Motor and circuit board of a wing servo need closing in from below. Datum: X mid-length, Y mid-thickness, Z 7.3 below the frame's seam; mm.

- Frame 20×7; its lip, 3.57 wide and 0.5 deep, ends at X 9.47. Four M0.8 screws come down to Z 5.8 at (±9.25, ±2.7) and must find their thread here.
- Motor 7 across, X −5.89, end at Z 0.8. Its leads leave toward +X at Z 1.15 and rise at X −1.15.
- Board X −2 to 8.9, 5.9 wide, underside Z 5.3; its corners are cut at 45° by 0.7 at X −2 and by 1.65 at X 8.9. What hangs from it reaches Z 3.85. Only its long edges are free of copper. A potentiometer's three pads lie at X 8.2, Y 0 and ±0.9.
- The lead leaves downward at X 7 through a grommet with a 1.9×3.6 neck, made for a 0.5 wall, and a 0.8 flange outside. Nothing may stand below Z 0.
- The wing skins are 7.5 apart.
- 5,000 a year.

The motor needs the full depth and the board doesn't. So the underside steps up by 2.7 mm in an S-curve between X −2 and 4. The floor under the board is then 0.5 mm thick, as the grommet wants, and its flange ends 1.9 mm above the lowest face.

The part is milled from 7075-T6, rooms first from the seam, then the stepped underside. The motor is as thick as the case, so its 7.03 mm bore opens in a 2.4 mm window on each broad face.

The board's room is 6.1 mm wide, with walls of 0.45 mm. Ledges lie 0.1 mm under the bare long edges and touch no copper. Toward the cable end the room narrows to a 3.6 mm nose. This takes the frame's lip and leaves 0.5 mm of metal beside the tapped holes at that end.

The threads are 2 mm deep, and the screws use 1.5 mm of them. A 2.5 mm wide well lets the motor's leads pass under the board.

The part in CadQuery (millimetres):

```python
"""Bottom cover."""

import math
import cadquery as cq

LENGTH = 20.0
THICK = 7.0
LOW_SEAM = 7.3
CORNER_R = 0.5
BOTTOM_CHAMFER = 0.3
STEP, STEP_X, STEP_R = 2.7, 1.0, 4.0
STEP_RUN = math.sqrt(STEP_R**2 - (STEP_R - STEP / 2) ** 2)
MOTOR_WINDOW = 2.4
LEAD_IN, ENTRY = 0.1, 0.2  # chamfers of holes, and of lips and mouths: what walls of 0.4 leave room for
SCREW_X, SCREW_Y = 9.25, 2.7
SCREW_D = 0.8
SCREW_PITCH = 0.2
SCREW_TAP_DEPTH, SCREW_DRILL_DEPTH = 2.0, 2.5
SCREWS = [(sx * SCREW_X, sy * SCREW_Y) for sx in (-1, 1) for sy in (-1, 1)]
MOTOR_FLOOR = 0.7
MOTOR_BORE = 7.03  # slides over the motor, which is glued into the frame only
STAGES = [
    (0.125, 12, 37, 0.4),
    (0.125, 12, 44, 0.35),
    (0.14, 12, 38, 0.4),
    (0.2, 9, 26, 0.8),
    (0.25, 10, 23, 1.2),
]
CENTRES = [module * (pinion + wheel) / 2 for module, pinion, wheel, _ in STAGES]
OUTPUT_X = 4.8
PIN_B_X = OUTPUT_X - CENTRES[4]
PIN_A_X = PIN_B_X - CENTRES[1]
MOTOR_X = PIN_A_X - CENTRES[0]
ROOM_X, ROOM_L, ROOM_W, ROOM_R, ROOM_FLOOR = 3.2, 10.6, 6.1, 1.1, 3.2
ROOM_LEDGE, ROOM_LEDGE_Z = 0.3, 5.2  # lies just under the board's bare long edges
NOSE_X, NOSE_W = 9.5, 3.6  # as deep as the room, so that the case stays 0.6 from the potentiometer's pads
WELL_X, WELL_W = -0.6, 2.5  # way of the motor's leads
GROMMET_X = 7.0
OPENING_L, OPENING_W, OPENING_R = 1.9, 3.6, 0.8


def block(x, z, length, width, radius):
    """A block with rounded corners, centred on x, that stands on z."""
    return (
        cq.Workplane("XY", origin=(x, 0, z))
        .box(length, width, LOW_SEAM, centered=(True, True, False))
        .edges("|Z")
        .fillet(radius)
    )


def room(width, z):
    """The board's room with its nose."""
    return block(ROOM_X, z, ROOM_L, width, ROOM_R).union(
        block(NOSE_X - NOSE_W / 2, z, NOSE_W, NOSE_W, ROOM_R)
    )


end, cut = LENGTH / 2, BOTTOM_CHAMFER

# Side profile with its S-curve
cover = (
    cq.Workplane("XZ")
    .polyline([
        (STEP_X + STEP_RUN, STEP), (end - cut, STEP), (end, STEP + cut), (end, LOW_SEAM),
        (-end, LOW_SEAM), (-end, cut), (cut - end, 0), (STEP_X - STEP_RUN, 0),
    ])
    .radiusArc((STEP_X, STEP / 2), -STEP_R)
    .radiusArc((STEP_X + STEP_RUN, STEP), STEP_R)
    .close()
    .extrude(THICK / 2, both=True)
    .edges()
    .filter(lambda e: abs(e.Center().y) > 1 and e.Center().z < STEP + 0.01 and abs(e.Center().x) < end - cut)
    .chamfer(cut)
    .intersect(block(0, 0, LENGTH, THICK, CORNER_R))
)

# Room for the board, with a ledge along each side
cover = cover.cut(room(ROOM_W, ROOM_LEDGE_Z))
for x, length, width in ((ROOM_X, ROOM_L, ROOM_W), (NOSE_X - NOSE_W / 2, NOSE_W, NOSE_W)):
    lead_in = (
        block(x, LOW_SEAM - ENTRY, length + 2 * ENTRY, width + 2 * ENTRY, ROOM_R + ENTRY)
        .faces("<Z")
        .edges()
        .chamfer(ENTRY)
    )
    cover = cover.cut(lead_in)
cover = cover.cut(room(ROOM_W - 2 * ROOM_LEDGE, ROOM_FLOOR))

# Motor bore, its windows, and the well for its leads
motor = cq.Workplane("XY", origin=(MOTOR_X, 0, MOTOR_FLOOR))
mouth = (
    cq.Workplane("XZ", origin=(MOTOR_X, 0, LOW_SEAM))
    .polyline([(0, 0), (MOTOR_BORE / 2 + LEAD_IN, 0), (MOTOR_BORE / 2, -LEAD_IN), (0, -LEAD_IN)])
    .close()
    .revolve(360, (0, 0), (0, 1))
)
cover = (
    cover.cut(motor.circle(MOTOR_BORE / 2).extrude(LOW_SEAM))
    .cut(motor.rect(MOTOR_WINDOW, 2 * THICK).extrude(LOW_SEAM, combine=False))
    .cut(block((MOTOR_X + WELL_X) / 2, MOTOR_FLOOR, WELL_X - MOTOR_X, WELL_W, ROOM_R))
    .cut(mouth)
)

# Opening for the grommet
cover = cover.cut(block(GROMMET_X, 0, OPENING_L, OPENING_W, OPENING_R))

# Four tapped holes
cover = (
    cover.copyWorkplane(cq.Workplane("XY", origin=(0, 0, LOW_SEAM)))
    .pushPoints(SCREWS)
    .hole(SCREW_D, SCREW_TAP_DEPTH)
    .pushPoints(SCREWS)
    .hole(SCREW_D - SCREW_PITCH, SCREW_DRILL_DEPTH)
)

result = cover
```
